We need a cover that keeps adhesive drips off the ball screw and rail of a vertical slide. It is held only at its ends, by two end plates whose outer faces are 324 mm apart. Take the plates' front face as datum. It is flat for 56 mm, then falls back 3.3 mm over the next 11 mm on each side. Each plate has two M3 threads at 20 mm either side of the centreline, 4 mm from its outer face.

A moving carriage wraps round the cover. Its plate passes 4 mm in front of the datum and its body 5 mm behind. Its two posts have inner faces 50 mm either side of the centreline. Screw heads on the carriage come within 1.8 mm of the datum from behind, near 23 mm left of centre. No load but handling. 600 a year.

The cover spans 308 mm between its supports and must not touch anything that moves past it. A flat 2 mm strip would bend easily. I let the outer 11 mm on each side fall back by 3 mm, as the end plates do, which makes the section 5 mm deep.

It is 80 mm wide, so each post passes with 10 mm to spare. At 2 mm thick it leaves 2 mm to the plate in front. Its middle stays flat over 58 mm, which keeps it clear of the screw heads behind.

The section is constant, so it is extruded in 6063, sawn to 324 mm, drilled with four 3.4 mm holes and anodised. Five fine grooves run down the front. They come with the die and need no machining.

The part in CadQuery (millimetres):

```python
"""Slide cover. The end plates' front face, on which its back lies, is y = 44, and its front looks toward -y. It stands along z, from -107 to 217."""

import cadquery as cq

CLEARANCE = {3: 3.4, 4: 4.5, 5: 5.5, 6: 6.6}
SLIDE_BOTTOM = -99
SLIDE_TOP = 209
END_T = 8
COVER_W, COVER_FLAT, COVER_Y, COVER_T, COVER_DROP, COVER_SCREW_X = 80, 58, 42, 2, 3, 20
COVER_LINES, COVER_LINE_PITCH, COVER_LINE_W, COVER_LINE_DEEP = 5, 5, 0.8, 0.4


def both(size):
    return -size, size


COVER_IN = COVER_Y + COVER_T
COVER_ENDS = SLIDE_BOTTOM - END_T, SLIDE_TOP + END_T
COVER_SECTION = [(-COVER_W / 2, COVER_IN + COVER_DROP), (-COVER_W / 2, COVER_Y + COVER_DROP), (-COVER_FLAT / 2, COVER_Y),
                 *[((k - COVER_LINES // 2) * COVER_LINE_PITCH + x, COVER_Y + y) for k in range(COVER_LINES) for x, y in ((-COVER_LINE_W / 2, 0), (0, COVER_LINE_DEEP), (COVER_LINE_W / 2, 0))],
                 (COVER_FLAT / 2, COVER_Y), (COVER_W / 2, COVER_Y + COVER_DROP), (COVER_W / 2, COVER_IN + COVER_DROP), (COVER_FLAT / 2, COVER_IN), (-COVER_FLAT / 2, COVER_IN)]
COVER_HOLES = [(x, z) for z in (SLIDE_BOTTOM - END_T / 2, SLIDE_TOP + END_T / 2) for x in both(COVER_SCREW_X)]

cover = (
    cq.Workplane("XY", origin=(0, 0, COVER_ENDS[0]))
    .polyline(COVER_SECTION)
    .close()
    .extrude(COVER_ENDS[1] - COVER_ENDS[0])
    .copyWorkplane(cq.Workplane("XZ", origin=(0, COVER_Y, 0)))
    .pushPoints(COVER_HOLES)
    .hole(CLEARANCE[3])
)

result = cover
```
